Each end of a shock absorber turns on a spherical bearing between two lugs. One of these parts fits on either side of the ball and fills the space to the lug.

- Ball: 12 mm bore, 10 mm wide, flat faces about 15 mm across.
- Lugs: 22 mm apart, ball centred between them.
- Bolt: M10, clamping lugs, parts and ball with 20 kN.
- The part must stay in the ball when the unit is off the machine.
- The bearing's housing has a 22 mm bore, open to 8.5 mm from the ball's centre, with a retaining ring ending 4.5 mm from the centre. The ball tilts 2.5° each way without the part touching either.
- Grit and spray must be kept out of the bearing at this gap.
- 40,000 a year, four to a unit.

Half of what the ball leaves between the lugs is 6 mm, so that is the head's length. A 4.8 mm spigot, 12.02 mm across, presses into the 12 mm ball. Two spigots meet with 0.4 mm to spare, so the clamp goes through the shoulders and not the spigot ends.

The head is 20.5 mm across. That leaves about 0.7 mm a side in the housing, and the outer edge moves only 0.5 mm at 2.5°. A groove with a 19 mm root carries an 18 x 2 O-ring, squeezed by about 0.45 mm against the bore. The ring sits 7.1 mm from the ball's centre and moves 0.3 mm sideways at 2.5°, so about 0.15 mm of squeeze remains on the slack side at full tilt. An 18.6 mm root would give only about 0.3 mm, lose all of it there and let spray in. On its root the ring stands 22.9 mm across, so the housing's designer is asked to open the chamfer at the bore's mouth from 22.8 to 23 mm, to lead the ring in uncut.

At 40,000 a year it is an automatic-lathe part in free-cutting steel, tumbled and blackened. The weak point is the contact with the ball: 20 kN on about 63 mm² is 320 MPa. Unhardened steel carries that with little margin, so the bolt's torque must be kept.

CAD program (CadQuery, mm):

```python
"""Collar; z runs outward from the ball's flat face, which is 5 mm from the ball's centre."""

import cadquery as cq

BEARING_BORE = 12
BEARING_W = 10
MOUNT_W = 22
MOUNT_BORE = 10.1
COLLAR_D = 20.5
COLLAR_L = (MOUNT_W - BEARING_W) / 2
COLLAR = [(BEARING_BORE - 0.4, -4.8), (BEARING_BORE + 0.02, -4), (BEARING_BORE + 0.02, 0), (COLLAR_D, 0), (COLLAR_D, COLLAR_L)]
COLLAR_GROOVE = (19, 0.8, 3.4)  # dust seal; the root keeps its O-ring squeezed at full tilt


def half(profile):
    """The section between a profile and the Z axis."""
    corners = [(0, profile[0][1]), *profile, (0, profile[-1][1])]
    return cq.Workplane("XZ").polyline([(d / 2, z) for d, z in corners]).close()


def groove(root, z0, z1):
    return cq.Workplane("XY", origin=(0, 0, z0)).circle(root / 2 + 6).circle(root / 2).extrude(z1 - z0)


result = (
    half(COLLAR)
    .revolve(360, (0, 0, 0), (0, 1, 0))
    .cut(groove(*COLLAR_GROOVE))
    .faces(">Z")
    .workplane(origin=(0, 0, 0))
    .hole(MOUNT_BORE)
)
```
